When a delivery robot drives against a wall, its bumper is pushed with up to 600 N, and a strut at each end of the robot must lead that push from the end panel's foot into the floor of the belly pan. Taking the end edge of the pan's 3 mm floor as datum, the panel's inner face is 220 mm away at the same height; casters swivel 115 mm out and 188 mm to each side, sweeping a radius of 104 mm, and electrical terminals fill the middle ±62 mm for the last 15 mm before the panel. Panel and pan are of welded steel; 400 struts a year.

A flat fork of 3 mm S235, the same thickness as the pan's floor, meets that floor edge to edge. It is laser-cut and needs no bend.

The root is 40 mm wide. Two prongs spread from it to y 68 to 80 mm at the panel, so the terminals sit between them; a straight bar down the middle would run into them. The outer edges stay about 28 mm clear of the casters' sweep.

Each prong takes half the push, 300 N, or about 315 N along its slope. The danger is buckling out of the plane. Only the welds at the pan and the panel hold a prong, 229 mm apart along its slope. Even if it were as narrow as its tip all that way, with I = 26 mm⁴ and hinged ends, it would carry π² × 210,000 × 26 / 229² = 1,030 N, three times the load. So flat sheet is enough.

The model, in CadQuery:

```python
"""Panel stay. A fork between the casters, which leads a knock on an end panel's foot into the pan's floor."""

import cadquery as cq

BASE_L = 890
PLATE = 3  # steel sheet
PANEL_IN = 7  # outer face of the end panel, from the end of BASE_L
PAN_L = 430
STAY_ROOT_Y, STAY_FORK_X, STAY_TIP_Y = 20, 30, (68, 80)

length = (BASE_L - PAN_L) / 2 - PANEL_IN - PLATE
half = [(0, STAY_ROOT_Y), (length, STAY_TIP_Y[1]), (length, STAY_TIP_Y[0]), (STAY_FORK_X, 2)]
stay = (
    cq.Workplane("XY")
    .polyline([*[(x, -y) for x, y in half], *reversed(half)])
    .close()
    .extrude(PLATE)
)

result = stay
```
